- Beds the battery against the inside of a prosthetic shin's front wall and guides two motor leads past it.
- Datum: centre of the knee axis; y rearward, z up, in mm.
- Battery: 100 g, two upright cells side by side in one sleeve, 19 thick and 68 long, axes 18.4 apart at y -28.3, lower end at z -86. It goes in from behind and is held by pull-off tape; the part that beds it is glued to the wall. Its lead leaves downward at y -22.3.
- Shin wall, inside (z: half width, front): -47: 31.3, -42.2; -69: 31.6, -43; -101: 31.2, -38.5; rounded in plan.
- Motor leads, six fine wires each, run upright at x ±22, y -27, and must be held near z -77.
- A controller tray begins at z -93.
- Shaken at every step; damp, -10 to 60 °C.
- 3,000 a year.

Round cells against a curved, cast wall would touch along a line and rattle. A block of moulded EPDM fills the gap: its front follows the wall, and its rear is a bed for the two cells.

The block is 42 mm wide and reaches from z -88.5 to -42, so it holds the lower 44 mm of the pack. A 2.5 mm floor carries the weight. The block ends at y -25.7, 2.6 mm behind the cells' axes, and from the axes rearward the bed's sides run straight, so the pack can enter from behind. The rubber does not stop it from leaving the same way: pull-off tape holds the pack in the bed, and glue holds the block to the wall. The battery's lead passes down just behind the floor.

A clip on each side takes a motor lead. It is 6 mm long with a 2 mm hole and a 1.4 mm mouth, so the lead presses in from behind and the rubber lips keep it there. For that its six wires must be twisted together: at about 0.55 mm each they make a bundle of about 1.65 mm, while a loose wire would slip out through the mouth. Moulding the clips on saves separate ties.

CAD program (build123d, mm):

```python
"""Battery cradle."""

import math
from build123d import *

ROOM_FLOOR = -192
ROOM = [
    (ROOM_FLOOR, 21.3, -21.8, 31.4, 3.2, 2.3, 2.6, 80, 0.6),
    (-165, 24.8, -25.3, 41.2, 5, 2.3, 2.6, 78, 0.7),
    (-135, 30.5, -30.5, 47, 5, 2.2, 2.6, 75, 0.7),
    (-101, 31.2, -38.5, 47.5, 3, 2.35, 2.7, 68, 0.7),
    (-69, 31.6, -43, 44.5, 1, 2.45, 2.8, 56, 0.7),
    (-47, 31.3, -42.2, 37.5, 0, 2.5, 3, 48, 0.5),
    (-26, 29.5, -41.2, 25.5, 0, 2.6, 3.3, 44, 0),
    (-12, 28.5, -39.7, 19, 0, 2.7, 3.5, 44, 0),
    (0, 28, -37.7, 17, 0, 2.7, 3.5, 44, 0),
    (22, 26, -33, 15, 0, 2.7, 3.5, 44, 0),
]
CELL_D, CELL_PITCH, PACK_L, PACK_Y, PACK_END = 19, 18.4, 68, -28.3, -86
CRADLE_HALF, CRADLE_BACK, CRADLE_TOP, CRADLE_FLOOR = 21, -25.7, -42, 2.5
CLIP_X, CLIP_Y, CLIP_Z, CLIP_W, CLIP_L, CLIP_BORE, CLIP_MOUTH = 22.2, CRADLE_BACK - 1.6, -77, 4.6, 6, 2, 1.4  # a lip each side grips the motor's lead


def even(rows, count):
    """Rows at even steps, on curves that pass through the given ones and never overshoot them."""
    steps = [math.hypot(b[0] - a[0], max(abs(v - u) for u, v in zip(a[1:6], b[1:6]))) ** 0.6 for a, b in zip(rows, rows[1:])]
    rates = [[(v - u) / h for u, v in zip(a, b)] for a, b, h in zip(rows, rows[1:], steps)]
    slopes = [rates[0], *([2 * p * q / (p + q) if p * q > 0 else 0 for p, q in zip(a, b)] for a, b in zip(rates, rates[1:])), rates[-1]]
    out = []
    for i in range(count):
        s, k = i * sum(steps) / (count - 1), 0
        while k < len(steps) - 1 and s > steps[k]:
            s, k = s - steps[k], k + 1
        t, h = s / steps[k], steps[k]
        out.append([(1 + 2 * t) * (1 - t) ** 2 * a + t * (1 - t) ** 2 * h * p + t * t * (3 - 2 * t) * b + t * t * (t - 1) * h * q for a, b, p, q in zip(rows[k], rows[k + 1], slopes[k], slopes[k + 1])])
    return out


def limb_section(z, half, front, rear, mid, full_front, full_rear, crease=90, ridge=0, slant=0):
    """A section of the shin or thigh: two superellipses, with a crease on each side."""
    def spot(angle, side):
        s, c = math.sin(math.radians(angle)), math.cos(math.radians(angle))
        depth, power = (mid - front, full_front) if c > 0 else (rear - mid, full_rear)
        size = (abs(s) ** power + abs(c) ** power) ** (-1 / power)
        lift = ridge * max(0, 1 - abs(angle - crease) / 24) ** 2
        x = side * (half + lift) * size * s
        return Vector(x, mid - (depth + lift) * size * c, z - slant * x)

    edges = []
    for side, a, b, n in ((1, 0, crease, 5), (1, crease, 180, 8), (-1, 180, crease, 8), (-1, crease, 0, 5)):
        step = (b - a) / n
        ways = [(spot(a + step / 50, side) - spot(a, side)) * 50, (spot(b, side) - spot(b - step / 50, side)) * 50]
        edges.append(Edge.make_spline([spot(a + k * step, side) for k in range(n + 1)], ways, parameters=list(range(n + 1)), scale=False))
    return Wire(edges)


def lofted(rows, section=limb_section, count=18):
    return Solid.make_loft([section(*row) for row in even(rows, count)])


def clip_rooms():
    with BuildPart(mode=Mode.PRIVATE) as rooms:
        with Locations((CLIP_X, CLIP_Y, CLIP_Z), (-CLIP_X, CLIP_Y, CLIP_Z)):
            Cylinder(CLIP_BORE / 2, CLIP_L)
            Box(CLIP_MOUTH, CLIP_W, CLIP_L, align=(Align.CENTER, Align.MIN, Align.CENTER))
    return rooms.part


with BuildPart() as cradle:
    with Locations((0, CRADLE_BACK, PACK_END - CRADLE_FLOOR)):
        Box(2 * CRADLE_HALF, 30, CRADLE_TOP - PACK_END + CRADLE_FLOOR, align=(Align.CENTER, Align.MAX, Align.MIN))
    add(lofted(ROOM, count=26), mode=Mode.INTERSECT)
    with Locations((CLIP_X, CRADLE_BACK, CLIP_Z), (-CLIP_X, CRADLE_BACK, CLIP_Z)):
        Box(CLIP_W, CLIP_W, CLIP_L, align=(Align.CENTER, Align.MAX, Align.CENTER))
    add(clip_rooms(), mode=Mode.SUBTRACT)
    with BuildSketch(Plane.XY.offset(PACK_END)), Locations((0, PACK_Y)):
        SlotCenterToCenter(CELL_PITCH, CELL_D)
        Rectangle(CELL_PITCH + CELL_D, CELL_D, align=(Align.CENTER, Align.MIN))
    extrude(amount=PACK_L, mode=Mode.SUBTRACT)

result = cradle.part
```
